- What it does: forms the right-hand pivot of a small tilting camera and keeps the camera from shifting sideways.
- Datum: the outer face of the camera cradle's cheek, measured outward along the tilt axis.
- Cradle and camera: the cheek is 1.2 mm thick with a 2.2 mm hole; behind it the camera has an M2 thread, 4.5 mm deep. The part turns with them.
- Fixed eye: glass-filled nylon, bore 3.5 mm, 13 mm across outside, lying from 0.5 to 3.2 mm.
- Room: the hull is drawn off past the pivot 6.4 mm from the datum.
- Motion: 90° to and fro, many times a flight, without slop that would blur the picture.
- Load: half of a 20 g camera head at five times gravity, 0.5 N.
- Damp outdoor air; 3,000 a year.

A small round bearing part with one close diameter is turned in one go from bar. C360 brass cuts cleanly and runs dry in the nylon eye; black nickel keeps it from tarnishing.

The journal is 3.45 mm, which leaves 0.05 mm in the eye. It is 3.3 mm long, while the eye ends at 3.2, so the screw can clamp the journal hard on the cheek and it still turns free in the eye, with 0.1 mm between head and eye. A 0.2 mm chamfer leads it in.

The head is 13 mm across, like the eye it covers, and 3 mm long. That makes 6.3 mm in all, just inside the hull's path. An M2 x 8 cap screw passes the 2.1 mm bore and sits in a 4.1 mm recess, on a floor 0.6 mm beyond the journal. Its head lies 0.4 mm below the face, and 2.9 mm of thread holds in the camera.

The model, in FreeCAD:

```python
"""Pivot drum."""

import FreeCAD as App
import Part
from FreeCAD import Vector

BUSH_D = 3.45
BUSH_BORE = 2.1
BUSH_LENGTH = 3.3
BUSH_CHAMFER = 0.2
BUSH_FLANGE_T = 0.6
DRUM_STEPS = [(13, 3)]
HEAD_ROOM_D = 4.1
steps = DRUM_STEPS

level = BUSH_LENGTH
bush = Part.makeCylinder(BUSH_D / 2, BUSH_LENGTH)
bottom_edges = [e for e in bush.Edges if e.CenterOfMass.z < 0.01]
bush = bush.makeChamfer(BUSH_CHAMFER, bottom_edges)
for diameter, length in steps:
    bush = bush.fuse(Part.makeCylinder(diameter / 2, length, Vector(0, 0, level)))
    level += length
bore = Part.makeCylinder(BUSH_BORE / 2, level + 2, Vector(0, 0, -1))
head_room = Part.makeCylinder(HEAD_ROOM_D / 2, level, Vector(0, 0, BUSH_LENGTH + BUSH_FLANGE_T))
bush = bush.cut(bore).cut(head_room).removeSplitter()

result = bush
Part.show(result)
```
